This gear takes the torque from a reducer's fast carrier to its slow planets. Zero is the carrier's lower face.

The carrier is 3 mm thick and has a broached opening for 26 teeth of module 0.5, cut down to 13 mm outside; it must sit at a fixed height. Three planets of 37 teeth, 20 degrees, stand on a 15.75 mm radius from 6.85 to 13.85. A steel face begins at 14.1, with a 24 mm hollow in it. A ball bearing, 5 x 10 x 4, lies from 19.3 to 23.3, its inner ring 6.4 outside; it is the only bearing. Below, the end of another sun turns at -0.5, nearly five times as fast, and may touch.

Peak torque is 6.2 N m, both ways, at up to 825 rpm in grease. We make 500 a year.

Since the planets need 26 teeth and so does the carrier's opening, one pass of the hob can serve both. I turn the blank from 16MnCr5 with its lowest 3 mm at 13.03 mm and the rest at the full 14 mm, then hob it from end to end. The shortened teeth press into the carrier, and the step above them stops it at its height.

Each planet takes 6,190 / (3 × 6.5) = 317 N, so the teeth are case hardened. They end at 13.9 mm, just past the planets and 0.2 below the steel face.

Above them a 6.4 mm neck, with a 0.8 mm root radius, leads to the 5 mm stub. Its step meets the inner ring and nothing else. Centre holes at both ends let stub and spline be ground on one axis.

A 4 mm pad, 0.2 high, faces the faster sun. If they touch, they rub near the axis, where the speed is low.

CAD program (CadQuery, mm):

```python
"""Second sun. Its lower teeth are topped to a spline, and the step in them stops the first carrier."""

import math
import cadquery as cq

MODULE = 0.5
PRESSURE_ANGLE = 20
SUN_TEETH = 26
BACKLASH = 0.025  # off every tooth of the suns, the rings and the first planets
SECOND_WIDTH = 7
SUN_TIP_D = MODULE * (SUN_TEETH + 2)
EDGE = 0.3  # lead-in and broken edge
BEARING_PRESS = 0.006  # the stub is k5; a tight fit uses up some of the bearing's clearance, hence one of class MC6
SPLINE_PRESS = 0.03
OUTPUT_BEARING = (45, 55, 6, 48.7, 53, 2.5, 32)  # 6709-2RS; two, back to back, on either side of the second stage
CENTRE_BEARING = (5, 10, 4, 6.4, 8.8, 1.2, 9)  # MR105-2RS
BEARING_W = OUTPUT_BEARING[2]
STUB_D, CENTRE_W = CENTRE_BEARING[0], CENTRE_BEARING[2]
HOUSING_H = 30.5
BEARING_SUNK = 1.5
SHOULDER_T = 1.5
BOSS_H = 5.5
PILOT_H = 2.2
BORE_DEPTH = 5
LIP_T = 1
SHOULDER_TOP = BEARING_W + SHOULDER_T
FACE_TOP = SHOULDER_TOP + BOSS_H
PILOT_TOP = FACE_TOP + PILOT_H
CENTRE_SEAT_TOP = PILOT_TOP - BORE_DEPTH - LIP_T
WASHER_T = 0.2
END_FLOAT = 0.1  # of a second planet, whose faces are ground
SECOND_ROOM = SECOND_WIDTH + 2 * WASHER_T + END_FLOAT
PLATE_T = 2.7
PRELOAD_SHIM_T = 0.5  # picked from 0.1 to 0.5, in steps of 0.01, to suit the measured pair of bearings; end play and narrow rings take a thinner one
CARRIER_GAP = 0.4
CARRIER_T = 3
SPLINE_D = 13
SUN_SHORT = 0.2  # the second sun's teeth end this far under the output carrier
STUB_PROUD, CENTRE_HOLE_D = 0.6, 2
STUB_STEP_D, STUB_ROOT_R = 6.4, 0.8
PAD_D, PAD_H = 4, 0.2
Z_OUTPUT = HOUSING_H - BEARING_SUNK - BEARING_W
Z_POST = Z_OUTPUT - SECOND_ROOM
Z_PLATE = Z_POST - PRELOAD_SHIM_T - PLATE_T
Z_CARRIER = Z_PLATE - CARRIER_GAP - CARRIER_T
Z_CENTRE = Z_OUTPUT + CENTRE_SEAT_TOP - CENTRE_W
SECOND_SUN_W = Z_OUTPUT - SUN_SHORT - Z_CARRIER
STUB_STEP_TOP = Z_CENTRE - Z_CARRIER
STUB_TOP = STUB_STEP_TOP + CENTRE_W + STUB_PROUD


def polar(radius, angle):
    return (radius * math.cos(math.radians(angle)), radius * math.sin(math.radians(angle)))


def involute_outline(teeth, thicker, tip_d, root_d):
    """Involute spur teeth with round roots, one tooth centred on +x. thicker is added to each tooth at the pitch circle."""
    pitch = MODULE * teeth / 2
    base = pitch * math.cos(math.radians(PRESSURE_ANGLE))
    tip, root = tip_d / 2, root_d / 2
    foot = max(base, pitch - MODULE, root)

    def involute(radius):
        angle = math.acos(min(base / radius, 1))
        return math.tan(angle) - angle

    def half_angle(radius):
        return math.degrees((math.pi * MODULE / 2 + thicker) / (2 * pitch) + involute(pitch) - involute(radius))

    middle = 0.6 * foot + 0.4 * tip  # one arc follows the involute within 0.006
    step = 360 / teeth
    outline = cq.Workplane("XY").moveTo(*polar(foot, -half_angle(foot)))
    for k in range(teeth):
        a = k * step
        outline = (
            outline
            .threePointArc(polar(middle, a - half_angle(middle)), polar(tip, a - half_angle(tip)))
            .threePointArc(polar(tip, a), polar(tip, a + half_angle(tip)))
            .threePointArc(polar(middle, a + half_angle(middle)), polar(foot, a + half_angle(foot)))
            .threePointArc(polar(root, a + step / 2), polar(foot, a + step - half_angle(foot)))
        )
    return outline.close()


def gear_outline(teeth, backlash=BACKLASH):
    return involute_outline(teeth, -backlash, MODULE * (teeth + 2), MODULE * (teeth - 2.5))


tip_r, stub_r, spline_r = SUN_TIP_D / 2, (STUB_D + BEARING_PRESS) / 2, (SPLINE_D + SPLINE_PRESS) / 2
centre_depth = CENTRE_HOLE_D / 2 / math.tan(math.radians(30))
sun = (
    cq.Workplane("XZ")
    .moveTo(0, centre_depth - PAD_H)
    .lineTo(CENTRE_HOLE_D / 2, -PAD_H)
    .lineTo(PAD_D / 2, -PAD_H)
    .lineTo(PAD_D / 2 + PAD_H, 0)
    .lineTo(spline_r - EDGE, 0)
    .lineTo(spline_r, EDGE)
    .lineTo(spline_r, CARRIER_T)
    .lineTo(tip_r, CARRIER_T)
    .lineTo(tip_r, SECOND_SUN_W - EDGE)
    .lineTo(tip_r - EDGE, SECOND_SUN_W)
    .lineTo(STUB_STEP_D / 2 + STUB_ROOT_R, SECOND_SUN_W)
    .tangentArcPoint((-STUB_ROOT_R, STUB_ROOT_R))
    .lineTo(STUB_STEP_D / 2, STUB_STEP_TOP)
    .lineTo(stub_r, STUB_STEP_TOP)
    .lineTo(stub_r, STUB_TOP - EDGE)
    .lineTo(stub_r - EDGE, STUB_TOP)
    .lineTo(CENTRE_HOLE_D / 2, STUB_TOP)
    .lineTo(0, STUB_TOP - centre_depth)
    .close()
    .revolve(360, (0, 0, 0), (0, 1, 0))
)
sun = sun.intersect(gear_outline(SUN_TEETH).extrude(STUB_TOP, both=True))

result = sun
```
